A flat steel post, 66 mm wide and 10 mm thick, stands welded on a steel shelf and carries a 15 kg wire spool. When the robot swings, the spool pushes the post across its thin direction with 310 N, 275 mm above the shelf, first one way and then the other. Twice the spool's weight, another 310 N, hangs 64 mm out from the post's inner face. Brace the post's foot against that.

Measure from the corner where the post's inner face meets the shelf. A fillet weld of up to 6 mm leg runs along this corner. Along the post's width, a block on the shelf takes up the first 42 mm, which leaves 24 mm for you. The shelf reaches 147 mm out from the post. The spool's guard hangs 120 mm above the shelf at its lowest.

Post and shelf are mild steel and are coated together after welding. We need 300 a year.

Without a brace, the post's foot sees up to 310 N × (275 + 69) mm = 107 N m. On a section of 66 × 10²/6 = 1,100 mm³ that makes 97 MPa, 78 of it reversing at every swing, right beside a weld.

A triangular plate in the corner takes over there. It is 95 mm high, which fits under the guard, and 50 mm deep. Above it the swing's lever is 180 mm, and the stress in the bare post falls to about 70 MPa. Of that, 51 MPa still reverses at every swing, beside the upper end of the plate's own weld, which stays the spot to watch for cracks.

It is laser-cut from 10 mm S235: weldable to both neighbours, as thick as the post, and narrow enough for the 24 mm gap. The inner corner is cut off by 8 × 8 mm, so that it clears the post's fillet weld and both edges sit flat. The two outer tips end in 8 mm flats instead of points, which would burn away in welding.

The part in build123d (millimetres):

```python
"""Spool gusset. Braces the post against the robot's swing; its corner is cut off to clear the post's weld.

It lies flat: from the corner of post and shelf, x runs out along the shelf and y up the post."""

import math
from collections import namedtuple
from build123d import *

class Side(namedtuple("Side", "way at")):
    """A face that looks along "+X" ... "-Z". Places on it are the piece's other two coordinates, in order."""

    @property
    def normal(self):
        return Vector(*((k == self.way[1]) * int(self.way[0] + "1") for k in "XYZ"))

    def point(self, a=0, b=0):
        return Vector(*{"X": (self.at, a, b), "Y": (a, self.at, b), "Z": (a, b, self.at)}[self.way[1]])

    def place(self, a=0, b=0):
        return Location(Plane(self.point(a, b), (0, 1, 0) if self.way[1] == "X" else (1, 0, 0), self.normal))

    def below(self, depth):
        return Side(self.way, self.at - depth * int(self.way[0] + "1"))


def outline(circles, axis="Z", at=0, inset=0):
    """The wire of an outline, square to an axis."""
    spot = Side("+" + axis, at).point
    circles = [(a, b, r - inset) for a, b, r in circles]
    if len(circles) == 1:
        return Wire([Edge.make_circle(circles[0][2], Plane(Side("+" + axis, at).place(*circles[0][:2])))])
    runs = [math.atan2(q[1] - p[1], q[0] - p[0]) - math.acos((p[2] - q[2]) / math.dist(p[:2], q[:2])) for p, q in zip(circles, circles[1:] + circles[:1])]
    on = lambda c, t: spot(c[0] + c[2] * math.cos(t), c[1] + c[2] * math.sin(t))
    edges = []
    for k, c in enumerate(circles):
        come, go = runs[k - 1], runs[k]
        turn = (go - come) % math.tau if c[2] > 0 else -((come - go) % math.tau)
        if c[2]:
            edges.append(Edge.make_three_point_arc(on(c, come), on(c, come + turn / 2), on(c, go)))
        edges.append(Edge.make_line(on(c, go), on(circles[(k + 1) % len(circles)], go)))
    return Wire(edges)


GUSSET = (50, 95)
POST_T = 10


def plate(circles, t, *openings):
    """A laser-cut blank; openings are outlines."""
    with BuildPart() as blank:
        extrude(Face(outline(circles), [outline(o) for o in openings]), t, dir=(0, 0, 1))
    return blank.part


wide, high = GUSSET

result = plate([(a, b, 0) for a, b in ((8, 0), (wide, 0), (wide, 8), (8, high), (0, high), (0, 8))], POST_T)
```
